This jaw hooks one ISO-K flange (95 to 290 mm outside; back groove 2 deep, 5 wide, starting 2.5 inside the rim) and guides the bolt that carries the opposite hook; 30,000 are needed a year, for room air. From the bolt's axis and this groove's floor, the rim lies 8 mm below the axis, and the clamped bolt has an M10 thread reaching 24.1 outboard, a 10.7 shank from 2.9 to 8.9 inboard, then a neck to 35.9 inboard with a 6.5 back radius about the axis and flanks flaring 6° downward. An M10 nut, 8 high, on a 22 × 2 washer pushes the jaw inboard with 8 kN; the bolt must neither turn nor tilt freely, its shoulder must be able to slide back to the groove-floor plane, and the jaw may be 30 wide and rise 17 above the axis.

The groove load acts about 13.4 mm below the axis, so 8 kN tries to tilt the jaw with 107 N m. A 45 mm body turns that into 2.4 kN at each of its ends.

C45 is investment cast, because the lip makes the notch an undercut from the channel's open side. It is tempered to 30 HRC and zinc plated; only the washer seat is faced and the guide drilled.

The channel clears the neck by 0.1 mm above and about 0.15 mm a side, which stops the bolt turning. In the 11 mm end wall, a 10.2 mm guide holds the thread and an 11.4 mm pocket admits the shank.

The lip is 3.2 mm thick, behind a notch 3.8 wide and 2.7 deep that clears the 2 mm rim. The notch is arched to R90, since a straight lip this wide would foul the groove of the 95 mm flange. Bending fades toward the open end, so the side walls slope up there.

The model, in CadQuery:

```python
"""Claw body. The bolt's axis is the x axis, with x = 0 at the washer's seat and +x inboard; the groove's floor lies at x = 11."""

import cadquery as cq
from math import cos, radians, sin, tan

claw_reach = 15  # axis to the claw's tip, the same on both claws
lip_thickness, lip_radius = 3.2, 0.4  # thickness at the lip's middle
notch_width, notch_depth, notch_root = 3.8, 2.7, 1
body_arch = 90
bevel_run, bevel_rise = 6, 6.5
corner_radius, edge_radius, fine_radius = 1, 0.8, 0.3
notch_roof = -claw_reach + lip_thickness + notch_width
neck_length = 27
neck_radius = 6.5
neck_flare = 6
shank_length = 6
body_length = 45
back_radius, back_centre, body_flare = 10, 2.5, 8
end_wall = 11  # seat to lip
wall_root, wall_knee, wall_end = (11.2, -9), (17.5, -4.7), (body_length, 2)  # lower edge of the side walls
wall_radius, knee_radius, nose_radius = 2, 10, 1.5
side_play, roof_play, channel_root = 0.15, 0.1, 0.4  # between channel and neck, a side
guide_diameter, guide_chamfer = 10.2, 0.1
guide_length = end_wall - shank_length - 0.2  # all of the wall that the shank leaves, three turns of the thread
pocket_diameter, pocket_chamfer = 11.4, 0.4  # takes the shank as the jaws shut
ramp_outline = [(end_wall - 2, notch_roof - 0.5, 0), (end_wall + 1, notch_roof - 0.5, 0), (end_wall + 1, notch_roof + 1, 0)]
body_outline = [(0, 2 * back_radius, 0), (0, -claw_reach + bevel_rise, corner_radius),
                (bevel_run, -claw_reach, corner_radius), (wall_root[0], -claw_reach, nose_radius),
                (*wall_root, corner_radius), (*wall_knee, knee_radius), (*wall_end, wall_radius),
                (body_length, 2 * back_radius, 0)]


def round_backed(radius, centre, flare, start, end, end_radius=0):
    """A bar along x with a round back and flanks that flare toward the claws; end_radius rounds it at start."""
    lean, foot = radians(flare), -claw_reach - 5
    y, z = radius * cos(lean), centre + radius * sin(lean)
    half = y + (z - foot) * tan(lean)
    bar = (
        cq.Workplane("YZ", origin=(start, 0, 0))
        .moveTo(y, z)
        .threePointArc((0, centre + radius), (-y, z))
        .lineTo(-half, foot)
        .lineTo(half, foot)
        .close()
        .extrude(end - start)
    )
    if end_radius:
        bar = bar.faces("<X").edges("not <Z").fillet(end_radius)
    return bar


def side_outline(corners):
    """A sketch for the middle plane through corners (x, z, radius)."""
    points = [corner[:2] for corner in corners]
    outline = cq.Sketch().polygon(points + points[:1])
    for x, z, radius in corners:
        if radius:
            outline = outline.reset().vertices(cq.selectors.NearestToPointSelector((x, z, 0))).fillet(radius)
    return outline.reset()


def side_plate(corners, half_width):
    """The outline through corners, half_width thick to each side of the middle plane."""
    return (
        cq.Workplane("XZ", origin=(0, half_width, 0))
        .placeSketch(side_outline(corners))
        .extrude(2 * half_width)
    )


def notch(lip, side, radius):
    """The room for the flanges before the lip at x = lip, arched to radius. side: 1 if the lip faces +x, else -1."""
    floor, far = lip - side * notch_depth, lip + side * neck_length
    back, foot = notch_roof - notch_width, -2 * claw_reach
    arch = notch_roof - radius
    outline = side_outline([(far, notch_roof, 0), (floor, notch_roof, notch_root), (floor, back, lip_radius),
                            (lip, back, lip_radius), (lip, foot, 0), (far, foot, 0)])
    return (
        cq.Workplane("XZ")
        .placeSketch(outline)
        .revolve(30, (0, arch, 0), (1, arch, 0))
        .rotate((0, 0, arch), (1, 0, arch), -15)
    )


def seams(part, first, second):
    """The edges of part along which the skins of first and second cross."""
    skins = first.shells().vals() + second.shells().vals()

    def on_both(edge):
        middle = cq.Vertex.makeVertex(*edge.positionAt(0.5).toTuple())
        return all(middle.distance(skin) < 1e-3 for skin in skins)

    return part.edges().filter(on_both)


guide, pocket = guide_diameter / 2, pocket_diameter / 2
channel = neck_radius + side_play, roof_play - side_play, neck_flare

plate = side_plate(body_outline, 2 * back_radius)
bar = round_backed(back_radius, back_centre, body_flare, -5, body_length + 5)
blank = seams(plate.intersect(bar), plate, bar).fillet(edge_radius)

flange_room = notch(end_wall, 1, body_arch)
body = seams(blank.cut(flange_room), blank, flange_room).fillet(fine_radius)

# The channel backs the neck and keeps the bolt from turning
body = body.cut(round_backed(*channel, end_wall, body_length + 5, channel_root))
ramp = side_plate(ramp_outline, back_radius)
body = body.cut(ramp.intersect(round_backed(*channel, 0, body_length)))

bore = (
    cq.Workplane("XY")
    .polyline([(0, 0), (end_wall, 0), (end_wall, pocket + pocket_chamfer), (end_wall - pocket_chamfer, pocket),
               (guide_length + pocket - guide, pocket), (guide_length, guide), (guide_chamfer, guide),
               (0, guide + guide_chamfer)])
    .close()
    .revolve(360, (0, 0, 0), (1, 0, 0))
)

result = body.cut(bore)
```
